This bracket holds two thrusters off the port side of an underwater vehicle. Datum: x aft from the foremost hull screws, y outboard from the flank, z up from the surge thruster's axis.

- Hull: M6 threads at x = 0, 229 and 423, each at z = −37 and −55.
- Surge thruster: an aluminium holder of 72 mm diameter, x = 280 to 372, axis at y = 180. Its duct with exit ring, 186 mm across at most, is centred at x = 471 and may be knocked with 100 N.
- Heave thruster: vertical axis at x = 176, y = 98. Its 50 mm case passes through. A clamp ring of 72 mm diameter hangs below on M5 screws at x = 153, y = 78 and 118. Its 116 mm jet must pass.
- Guard rail: M6 screw at x = 102, y = 56, seat at z = 5.
- Keep clear: a 160 mm tunnel mouth at x = 326, z = −108, and cables from a 32 mm hole at x = 266, z = −15.

Propellers turn at 1800 rpm, in fresh water. Two a year.

Everything hangs on six hull screws, with a tunnel mouth between them. One 10 mm plate of 5052 bridges that gap, with two flanges bent down onto the flank. This alloy bends at a 15 mm inside radius and welds to the surge holder, which meets the plate's tip edge.

The surge duct's middle lies 229 mm behind the end of the fore flange, which alone would let the plate twist. The aft flange, 78 mm long, sits beside the duct. If it alone takes a 100 N knock on the duct's outer edge, it sees 100 × 268 / (78 × 10² / 6) = 21 MPa. Just ahead of it the plate narrows to 36 mm, and the same knock twists that neck: 100 × 229 / (0.28 × 36 × 10²) = 23 MPa in shear, as bad as 40 MPa in tension, a quarter of what makes 5052-H32 yield. The first vibration is estimated at 35 Hz in air, just above the propeller's 30 Hz. In water it falls below: the duct holds some 2.4 kg of it, against 4 kg of thruster and holder, which alone gives 35 × √(4 / 6.4) = 28 Hz. The propeller passes through that on its way to full speed, so it is to be tested in water, and the driver set to skip the speed that shakes the wing.

Under the heave thruster the plate is cut away but for three 12 mm spokes, so about a seventh of the jet is covered. Between the flanges the plate stands 40 mm off the hull, where the cables come out and pass under it. Screw holes are drilled after bending, and cut edges are broken by 0.3 mm.

The part in build123d (millimetres):

```python
"""Port wing."""

import math
from functools import cache
from build123d import *

AXIS_HEIGHT = 795  # the vehicle's own z = 0, above the floor
PORT = -1
BODY_HALF = 120
SKIN_HOLE = 7
EDGE_BREAK = 0.3  # deburred by hand, on the cut edges of pieces too long for the tumbler
MID_SEAM_X = 1447
WING_RIBS_X = (1024, 1253)
SADDLES_X = (1746, 2046)
WING_T, WING_Z, WING_BEND, WING_X, WING_FLANGE_END_X, WING_FLANGE_Z = 10, -172, 15, 1005, 1266, -244
WING_SCREWS_Z = (-214, -232)
WING_SCREWS_X, WING_TAB_X, WING_KNEE_Y = (*WING_RIBS_X, MID_SEAM_X), (1422, 1500), 205  # a second flange on the rib behind the tunnel carries the surge thruster
SURGE_Y = 300
HEAVE_X = 1200
HEAVE_Y = 218
JET_D, SPOKE_W = 124, 12  # the wing is open under each heave duct but for three spokes, a seventh of the jet
CLAMP_D = 72
POD_X = 1304
POD_L = 92
COLLAR_L = 16
COLLAR_SCREW_R = 30.5
COLLAR_SCREW_ANGLES = (230, 310)
FOOT_T = 8
FOOT_SCREW = 26
GUARD_RAIL = ((1092, 176), (1245, 404), (1610, 404), (SADDLES_X[0] - FOOT_SCREW, 250), (SADDLES_X[0] - FOOT_SCREW, BODY_HALF + FOOT_T))
MOTOR_CASE_D = 50


def facing(origin, z_dir, x_dir=None):
    return Location(Plane(origin, x_dir=x_dir, z_dir=z_dir))


def up(x, y=0, z=0):
    return Pos(x, y, z + AXIS_HEIGHT)


def under(x=0, y=0, z=0):
    """A seat that faces -z."""
    return Pos(x, y, z) * Rot(180, 0, 0)


def polar(radius, angle):
    return radius * math.cos(math.radians(angle)), radius * math.sin(math.radians(angle))


def outline(*corners, plane=Plane.XY):
    """A polygon of (x, y) corners; a third number chamfers that corner, or rounds it if negative."""
    points = [corner[:2] for corner in corners]
    if sum(a[0] * b[1] - b[0] * a[1] for a, b in zip(points, points[1:] + points[:1])) < 0:
        points.reverse()
    with BuildSketch(plane) as sketch:
        Polygon(*points, align=None)
        for x, y, edge in (corner for corner in corners if len(corner) > 2):
            vertex = sketch.vertices().sort_by_distance((x, y, 0))[0]
            if edge > 0:
                chamfer(vertex, edge)
            else:
                fillet(vertex, -edge)
    return sketch.sketch


def section(*corners):
    """Half the section of a round piece, from (diameter, z) corners."""
    return outline(*[(d / 2, *rest) for d, *rest in corners], plane=Plane.XZ)


@cache
def turned(*corners):
    with BuildPart() as part:
        revolve(section(*corners), Axis.Z)
    return part.part


def drill(d, depth, above=2):
    """A hole down from each of the current locations."""
    add(turned((0, above), (d, above), (d, -depth), (0, -depth)), mode=Mode.SUBTRACT)


def cut_edges(part):
    """Those of a flat or bent sheet, round its outline and its openings, on both sides; not those of small screw holes."""
    faces = part.faces().sort_by(SortBy.AREA)
    sides = [face for face in faces if face.area > faces[-1].area / 2]
    for side in sides:
        sides += [face for edge in side.edges() for face in faces if face not in sides and edge in face.edges() and face.normal_at(edge @ 0.5).dot(side.normal_at(edge @ 0.5)) > 0.99]
    edges = [edge for side in sides for edge in side.edges()]
    return [edge for edge in edges if edges.count(edge) == 1 and not (edge.is_closed and round(2 * edge.radius) <= SKIN_HOLE)]


def deburred(blank):
    with BuildPart() as part:
        add(blank)
        chamfer(cut_edges(part), EDGE_BREAK)
    return part.part


def jet_opening(side):
    """About the heave thruster's axis, with y outboard: two windows between the spokes, two thicknesses off the bend, and all that lies outboard of them."""
    with BuildSketch() as sketch:
        Circle(JET_D / 2)
        with Locations((side * (JET_D / 2 - JET_D), 0)):
            Rectangle(2 * JET_D, JET_D, align=(Align.CENTER, Align.MIN))
        with Locations((0, BODY_HALF + WING_BEND + 3 * WING_T + 0.5 - HEAVE_Y)):
            Rectangle(JET_D, JET_D, align=(Align.CENTER, Align.MAX), mode=Mode.SUBTRACT)
        Circle(CLAMP_D / 2, mode=Mode.SUBTRACT)
        Rectangle(4 * JET_D, SPOKE_W, mode=Mode.SUBTRACT)
        Rectangle(SPOKE_W, JET_D, align=(Align.CENTER, Align.MAX), mode=Mode.SUBTRACT)
        fillet(sketch.vertices(), 4)
    return sketch.sketch


@cache
def wing(side):
    """From the front of its root, on its upper face: x = -19, z = 5 from the brief's datum, with port toward -y. Two flanges are bent down; between them the plate bridges the grommet and the tunnel's mouth.

    100 N on the surge duct, shared by both flanges, give 15 MPa and 0.5 mm; its first mode, 35 Hz in air, falls below the propeller's 30 in water.
    """
    outer, pod = WING_BEND + WING_T, POD_X + POD_L - 6 - WING_X
    tip, end, (tab, tail) = SURGE_Y - CLAMP_D / 2 - BODY_HALF, WING_FLANGE_END_X - WING_X, [x - WING_X for x in WING_TAB_X]
    relief = outer + WING_BEND
    corners = ((0, outer), (0, outer + 1), (165, tip), (pod, tip), (pod, WING_KNEE_Y - BODY_HALF, -25), (tail, relief + WING_T, -20), (tail, outer),
               (tab, outer), (tab, relief, -WING_T), (end, relief, -WING_T), (end, outer))
    with BuildPart() as part:
        with BuildSketch(Plane.XY.offset(-WING_T)):
            add(outline(*[(x, side * y, *edge) for x, y, *edge in corners]))
            with Locations(Pos(HEAVE_X - WING_X, side * (HEAVE_Y - BODY_HALF)) * Rot(0, 0, 90 - 90 * side)):
                add(jet_opening(side), mode=Mode.SUBTRACT)
                Circle(MOTOR_CASE_D / 2 + 0.5, mode=Mode.SUBTRACT)
        extrude(amount=WING_T)
        for start, stop in ((0, end), (tab, tail)):
            with BuildSketch(Plane.YZ.offset(start)):
                with Locations((side * outer, -outer)):
                    Circle(outer)
                    Circle(WING_BEND, mode=Mode.SUBTRACT)
                with Locations((side * outer / 2, -outer / 2)):
                    Rectangle(outer, outer, mode=Mode.INTERSECT)
                with Locations((side * WING_T / 2, -outer)):
                    Rectangle(WING_T, WING_Z - WING_FLANGE_Z - outer, align=(Align.CENTER, Align.MAX))
            extrude(amount=stop - start)
        with Locations(*[facing((x - WING_X, side * WING_T, z - WING_Z), (0, side, 0)) for x in WING_SCREWS_X for z in WING_SCREWS_Z]):
            drill(SKIN_HOLE, WING_T)
        with Locations(*[(seat.position.X - WING_X, seat.position.Y - side * BODY_HALF, 0) for seat in collar_seats(side)]):
            drill(5, WING_T)
        with Locations((GUARD_FOOT_SCREW_X - WING_X, side * (GUARD_RAIL[0][1] - BODY_HALF), 0)):
            drill(6, WING_T)
    return part.part


def collar_at(side):
    """Under the wing, with its slit aft."""
    return up(HEAVE_X, side * HEAVE_Y, WING_Z - WING_T - COLLAR_L) * Rot(0, 0, -90)


def collar_seats(side):
    return [collar_at(side) * under(*polar(COLLAR_SCREW_R, angle)) for angle in COLLAR_SCREW_ANGLES]


GUARD_FOOT_SCREW_X = GUARD_RAIL[0][0] + FOOT_SCREW + 8


@cache
def make_port_wing():
    return deburred(wing(PORT))


result = make_port_wing()
```
